A tracked washing robot runs on toothed wheels, 100 mm across the teeth and 52 mm wide. Their rubber tracks are 50 mm wide and 10 mm thick. We need a disc for the wheels' end faces that keeps the track from walking off. It goes on both faces of the idler wheels and on the outer face of the drive wheels. A 38 mm bearing housing reaches into the drive wheels' inner face, which has a disc of its own. When the robot turns on the spot, the track pushes sideways with up to 125 N.

Each wheel face has six M4 threads on an 80 mm circle about the axis. On the idler wheels a 25 × 37 × 7 mm ball bearing lies flush with the face. The disc must hold its outer ring in and touch neither its seal, which begins at 33.6 mm diameter, nor a 30 mm retaining ring on the shaft, whose lugs reach 32.7 mm.

The glass lies 60 mm below the wheel's axis, and module frames stand up to 5 mm above it. The discs stay wet and gritty. Quantity: 1,800 a year.

Two diameters decide this part. Outside, the disc must rise past the wheel's 100 mm to catch the track's edge, yet clear a frame 55 mm below the axis. At 108 mm it stands 4 mm above the teeth and leaves 1 mm over the highest frame.

Inside, a 34 mm bore covers 1.5 mm of the bearing's 37 mm outer ring all round. It leaves the seal free and clears the 30 mm retaining ring by 2 mm, and the ring's lugs by about 0.6 mm. So one disc guides the track and holds the bearing, and the same disc fits the outer face of the drive wheels, which have no bearing there. It can't go on their inner face, where the 38 mm housing is 4 mm too big for its bore.

It is 3 mm thick. Only the outer 4 mm stand free of the wheel, so the 125 N bend it little. Six 4.5 mm holes on the 80 mm circle take M4 screws. The shape is flat, so it is laser-cut from 5052-H32 and painted against the wet.

CAD program (build123d, mm):

```python
"""Wheel disc."""

from functools import cache
from build123d import *

CLEAR = {3: 3.4, 4: 4.5, 5: 5.5, 6: 6.6, 8: 9}
DISC_D, DISC_T, DISC_BORE, DISC_CIRCLE, DISC_SCREWS = 108, 3, 34, 40, 6


def guide_disc(bore):
    with BuildPart() as disc:
        with BuildSketch():
            Circle(DISC_D / 2)
            Circle(bore / 2, mode=Mode.SUBTRACT)
            with PolarLocations(DISC_CIRCLE, DISC_SCREWS):
                Circle(CLEAR[4] / 2, mode=Mode.SUBTRACT)
        extrude(amount=DISC_T)
    return disc.part


@cache
def make_wheel_disc():
    """Guides the track; on the idlers it also holds the bearing in."""
    return guide_disc(DISC_BORE)


result = make_wheel_disc()
```
